A robot car's wheel sits too far out for its gearmotor's short shaft. This part joins the two. Datum: wheel centre, z outward along the axle, in mm.

- Shaft end: 5.4 across with flats 3.7 apart, from z = -20.4 to -12.2, slightly tapered. It has a pilot hole for a 2 mm tapping screw.
- The gearbox ends at z = -20.7.
- Wheel hub: a hexagonal socket from z = -5 to 5, 7.1 across flats in the middle and 7.2 at its ends. Its inner end face, 10.6 across, is to be clamped.
- One 2 mm screw runs along the axis from outside the wheel into the shaft.
- Torque 0.08 N m at stall; up to 45 N across the wheel.
- The wheel comes off and on about 20 times.
- 20,000 a year. Moulds open in a straight line.

The shaft stops 12.2 mm short of the wheel's centre, so the coupling bridges the gap with a flatted socket at one end and a hexagon at the other. It is moulded in nylon, which is tough enough for repeated fitting.

The body is 9 mm across, which leaves 1.5 mm of wall round the shaft. Where the shaft ends, the wheel's 45 N bends it by 45 x 12.2 = 550 N mm, less than 10 MPa. The socket has 0.1 mm of play on the shaft and starts 0.3 mm from the gearbox.

A collar, 10.6 mm across and 1.5 mm thick, stops the hub, so the axial screw clamps hub against collar. The hexagon ends at z = 4.5, short of the hub's outer face, and therefore never takes the clamping force itself.

The mould parts at the collar, and both ends taper away from it. The screw's bore is about 2.6 mm, so the screw bites only in the shaft.

CAD program (FreeCAD, mm):

```python
"""Coupling. In the wheel's frame: a socket for the TT shaft (5.4 with flats 3.7), a collar, and a hexagon in the hub."""

import math
import FreeCAD as App
import Part
from FreeCAD import Vector

WHEEL_X = 76  # half the track
HUB_BOSS_H = 5
HUB_HEX = 7
COUPLING_D = 9
COLLAR_D, COLLAR_H = 10.6, 1.5  # the hub is clamped against this
WHEEL_SCREW = 2
BOX_T = 18.8
BOX_X = 36  # its inner face, from the car's middle
SHAFT_D, SHAFT_FLATS, SHAFT_OUT, FLAT_L = 5.4, 3.7, 9, 8.2
JOURNAL_DRAFT = 0.55
DRAFT = 1
Z = Vector(0, 0, 1)


def lean(height, angle=DRAFT):
    """What a drafted wall gives way over this height."""
    return abs(height) * math.tan(math.radians(angle))


def post(diameter, start, end, draft=DRAFT):
    """A drafted boss or core pin along z, of this diameter at its start and slimmer at its end."""
    return Part.makeCone(diameter / 2, diameter / 2 - lean(end - start, draft), abs(end - start),
                         Vector(0, 0, start), Vector(0, 0, end - start))


def slab(width, flats, start, end, draft):
    """Two drafted flats, which lie across y, this far apart at the start and closer at the end."""
    x, y0 = -width / 2, flats / 2
    y1 = y0 - lean(end - start, draft)
    outline = Part.makePolygon([Vector(x, -y0, start), Vector(x, y0, start),
                                Vector(x, y1, end), Vector(x, -y1, end), Vector(x, -y0, start)])
    return Part.Face(outline).extrude(Vector(width, 0, 0))


def hexagon(flats, start, end, draft):
    """A drafted hexagon along z, with a corner on +x."""
    side = slab(2 * flats, flats, start, end, draft)
    return side.common(side.rotated(Vector(), Z, 60)).common(side.rotated(Vector(), Z, 120))


def shaft_end(diameter, start, way, play=0):
    """The flatted end of a TT shaft, or its socket: drafted, and of the named size half way along."""
    grow = lean(FLAT_L, JOURNAL_DRAFT) + play
    end = start + way * FLAT_L
    # the cone's seam is turned to where the flats cut it away
    pin = post(diameter + grow, start, end, JOURNAL_DRAFT).rotated(Vector(), Z, 90)
    return pin.common(slab(diameter + 1, SHAFT_FLATS + grow, start, end, JOURNAL_DRAFT))


mouth = BOX_X + BOX_T + SHAFT_OUT - FLAT_L - WHEEL_X
tip = HUB_BOSS_H - 0.5

coupling = post(COUPLING_D, -HUB_BOSS_H, mouth, draft=0.7)
coupling = coupling.fuse(post(COLLAR_D, -HUB_BOSS_H, -HUB_BOSS_H - COLLAR_H))
coupling = coupling.fuse(hexagon(HUB_HEX + 0.1, -HUB_BOSS_H, tip, 0.6)).removeSplitter()
top_edges = [e for e in coupling.Edges if abs(e.CenterOfMass.z - tip) < 0.01]
coupling = coupling.makeChamfer(0.4, top_edges)

coupling = coupling.cut(shaft_end(SHAFT_D, mouth, 1, 0.1))
# the socket's edges at the mouth, without the long outer circle
mouth_edges = [e for e in coupling.Edges if abs(e.CenterOfMass.z - mouth) < 0.01 and e.Length < COUPLING_D]
coupling = coupling.makeChamfer(0.4, mouth_edges)

coupling = coupling.cut(post(WHEEL_SCREW + 0.6, mouth + FLAT_L, -HUB_BOSS_H, draft=0.6))
coupling = coupling.cut(post(WHEEL_SCREW + 0.7, tip, -HUB_BOSS_H, draft=0.6))

result = coupling
Part.show(result)
```
